- Purpose: keep a lower row of 4 mm balls in a guide block that is off its rail. One part serves each side.
- Datum: rail's centreline at the block's underside, z up.
- Balls: y 10, z 6.6. The body's edge above them is at y 10.3, z 8.64.
- Rail: waist at y 7 from z 6.6 down to z 2.6, then flaring out at 45 degrees; above the waist, the underside of the head rises outward, 1 in 2, and ends at y 8.1 in the balls' groove; 0.3 clearance.
- Body leg: inner face at y 9.7; its underside at z 2.5 runs out to y 16.
- A steel seal strip lies below the leg, from y 11.7 to 14.7, top at z 1.6.
- End caps 65.2 apart, with room for sockets up to 4 deep at y 8 to 9.7, z 2 to 4.
- A ball pushing inward tries to tip the part toward the rail's space.
- Temperature to 80 °C; 200,000 pieces yearly.

The space beside the rail's waist is only 2.7 mm wide, so a plain strip would tip when a ball pushes on its top. This one has a foot 0.8 mm thick that reaches out to y 14.7, between the leg and the seal strip, with 0.05 mm above and below. The foot takes the tipping moment.

The strip's top, at z 6.4, ends in an edge 3.35 mm from the body's edge, too narrow for a 4 mm ball. A recess of 2.2 mm radius keeps it off running balls. Its inner face stands 0.3 mm from the waist and slopes outward below, following the flare. The top's inner corner stands 0.34 mm from the underside of the rail's head; with the top at z 6.5 it would come within 0.25 mm, 0.05 mm short of the clearance asked.

It is injection moulded in acetal, 64.4 mm long, with 0.4 mm free at each end for growth at 80 °C. Tabs 1.5 mm square, with one corner cut off, enter the caps by 3 mm and taper over the last millimetre.

The model, in CadQuery:

```python
"""Lower retainer. Its foot lies between the body's leg and the seal strip, so that the balls can't tip it."""

import cadquery as cq

RAIL_W = 20
RAIL_WAIST = 14
RAIL_GAP = 0.3  # to body, caps and retainers
PLAY, SNUG = 0.1, 0.05  # a side: round strips and tabs, and round what lines up the balls' way
WAY_D = 4.4  # the balls' way, 0.2 clear all round them
ROW_Y, MID_Z, ROW_DZ = RAIL_W / 2, 9.6, 3
CIRCUITS = [(side, level) for side in (1, -1) for level in (1, -1)]
ROWS = [(side * ROW_Y, MID_Z + level * ROW_DZ) for side, level in CIRCUITS]
BODY_L = 65.2
CHANNEL_W = 19.4
REBATE_H = 2.5
END_PLAY = 0.4  # at each shoulder and tip: acetal outgrows the steel by 0.4 in all at 80 C
KEEP_L = BODY_L - 2 * END_PLAY
TAB_L, NOSE_L, NOSE_TAPER = 3, 1, 20  # in the caps, with a tapered nose that finds its socket
KEEP_TOP, KEEP_KNEE, KEEP_HEEL, FOOT_T = 6.4, 3.3, 8.5, 0.8  # the top keeps clear of the rail's head
LUG_W, LUG_Z, LUG_CORNER = 1.5, 2.95, 0.85  # the tabs of the lower retainers
STRIP_W = 3
STRIP_Y = 11.7


def lug_section(plane):
    right, bottom = CHANNEL_W / 2 - PLAY, LUG_Z - LUG_W / 2
    left, top = right - LUG_W, bottom + LUG_W
    return plane.polyline([
        (left + LUG_CORNER, bottom), (right, bottom), (right, top),
        (left, top), (left, bottom + LUG_CORNER),
    ]).close()


inner, outer, toe = RAIL_WAIST / 2 + RAIL_GAP, CHANNEL_W / 2 - PLAY, STRIP_Y + STRIP_W
sole, instep = REBATE_H - SNUG - FOOT_T, REBATE_H - SNUG
tab_end = BODY_L / 2 + TAB_L - NOSE_L

ways = cq.Workplane("YZ").pushPoints(ROWS).circle(WAY_D / 2).extrude(KEEP_L / 2)
tab = lug_section(cq.Workplane("YZ")).extrude(tab_end)
nose = lug_section(cq.Workplane("YZ", origin=(tab_end, 0, 0))).extrude(NOSE_L, taper=NOSE_TAPER)

strip = (
    cq.Workplane("YZ")
    .polyline([(inner + SNUG, KEEP_TOP), (inner, KEEP_KNEE), (KEEP_HEEL, sole), (toe, sole),
               (toe, instep), (outer, instep), (outer, KEEP_TOP)])
    .close()
    .extrude(KEEP_L / 2)
    .cut(ways)
    .union(tab)
    .union(nose)
    .mirror("YZ", union=True)
)

result = strip
```
